A helium coupling's body must come off for service, while its hose tube stays put. This piece joins the two.

Datum: the body's rear face, positive into the body.

- Tube: 12.7 mm outside, 10.5 mm bore, silver brazed, its end at -5 mm.
- Body: 7/8-20 UNEF female thread to 6.8 mm, relief to 8.8 mm, then a cone from 21.1 mm to a 20.1 mm bore that starts at 9.8 mm.
- Seal in that bore: O-ring 17.17 x 1.78 mm.
- A valve plate, 19.9 mm across, has its rear face at 13.3 mm and needs 0.1 mm of end play. Its ports lie between 7.7 and 12.5 mm diameter. A 5.4 mm rivet head stands 1.8 mm behind it.
- Helium at 24 bar; passage no smaller than an 8 mm bore.
- Tightened to 60 N m with a 1 inch spanner.
- 6,000 a year.

I turn this from 25.4 mm hexagon bar in 304, which brazes to the tube and gives the spanner its flats without milling.

Behind the datum, a 19 mm boss holds a socket 12.8 mm wide and 10 mm deep, leaving a 0.05 mm braze gap a side. The hexagon is 5.5 mm long, and the body tightens against its face.

In front come a 2 mm thread relief, the thread, and a plain 20.0 mm nose that fits the 20.1 mm bore. The O-ring groove runs from 9.8 to 12.2 mm with its floor at 17.3 mm. That leaves 1.4 mm for the 1.78 mm cord, a 21% squeeze. On this floor the ring stands 20.9 mm across, so it clears the 21.1 mm start of the cone.

The nose stops at 13.2 mm, which gives the plate its 0.1 mm. Inside, a funnel opens from 10.5 to 14.5 mm, so the nose covers none of the ports and clears the rivet head.

CAD program (build123d, mm):

```python
"""Adapter."""

import math
from build123d import *

EDGE = 0.3  # broken edges
BREAK = 0.15  # on edges that seal or carry load
GLAND_H, GLAND_W = 1.4, 2.4  # squeezes the O-rings 21%
PLAY = 0.1
TUBE_D = 12.7
TUBE_BORE, TUBE_END = 10.5, -5
HEX_AF = 25.4  # 1 inch spanner, on adapter and body
ADAPTER_CORNERS, ADAPTER_HEX_L, BOSS_D, BOSS_END = 28.5, 5.5, 19, -15
JOINT_THREAD = 22.23
JOINT_L = 8
RELIEF_W = 2
JOINT_BORE, ADAPTER_GLAND_Z, FUNNEL_D, FUNNEL_Z = 20.1, 9.8, 14.5, 6.5
BASE_Z = 13.3
END_PLAY = 0.1  # the valve lies unfastened, so that its stem centres in the seat
NOSE_END = BASE_Z - END_PLAY


def corner_chamfer(flats, corners):
    """The diameter at which a hexagon's 30 degree chamfer starts, and its length."""
    face = flats - 0.4
    return face, (corners - face) / 2 * math.tan(math.radians(30))


def hexagon(flats, corners, z0, z1):
    """A length of hexagon bar, its corners turned down and chamfered."""
    face, drop = corner_chamfer(flats, corners)
    with BuildPart() as bar:
        with BuildSketch(Plane.XZ):
            Polygon((0, z0), (face / 2, z0), (corners / 2, z0 + drop), (corners / 2, z1 - drop), (face / 2, z1), (0, z1), align=None)
        revolve(axis=Axis.Z)
        with BuildSketch(Plane.XY.offset(z0)):
            RegularPolygon(flats / 2, 6, major_radius=False)
        extrude(amount=z1 - z0, mode=Mode.INTERSECT)
    return bar.part


def gland(mouth, floor, z):
    """The corners of an O-ring groove, from z upward."""
    edge = mouth + math.copysign(BREAK, floor - mouth)
    return [(mouth, z - BREAK), (edge, z), (floor, z), (floor, z + GLAND_W), (edge, z + GLAND_W), (mouth, z + GLAND_W + BREAK)]


nose, thread, socket = (JOINT_BORE - PLAY) / 2, JOINT_THREAD / 2, (TUBE_D + PLAY) / 2
with BuildPart() as adapter:
    add(hexagon(HEX_AF, ADAPTER_CORNERS, -ADAPTER_HEX_L, 0))
    with BuildSketch(Plane.XZ):  # boss, thread and nose with its O-ring groove
        Polygon((0, BOSS_END), (BOSS_D / 2 - EDGE, BOSS_END), (BOSS_D / 2, BOSS_END + EDGE), (BOSS_D / 2, 0), (nose, 0),
                (nose, RELIEF_W), (thread, RELIEF_W), (thread, JOINT_L - thread + nose), (nose, JOINT_L),
                *gland(nose, JOINT_BORE / 2 - GLAND_H, ADAPTER_GLAND_Z),
                (nose, NOSE_END - EDGE), (nose - EDGE, NOSE_END), (0, NOSE_END), align=None)
    revolve(axis=Axis.Z)
    with BuildSketch(Plane.XZ):  # braze socket, bore and the funnel to the ports
        Polygon((0, BOSS_END), (socket + EDGE, BOSS_END), (socket, BOSS_END + EDGE), (socket, TUBE_END), (TUBE_BORE / 2, TUBE_END),
                (TUBE_BORE / 2, FUNNEL_Z), (FUNNEL_D / 2, NOSE_END), (0, NOSE_END), align=None)
    revolve(axis=Axis.Z, mode=Mode.SUBTRACT)

result = adapter.part
```
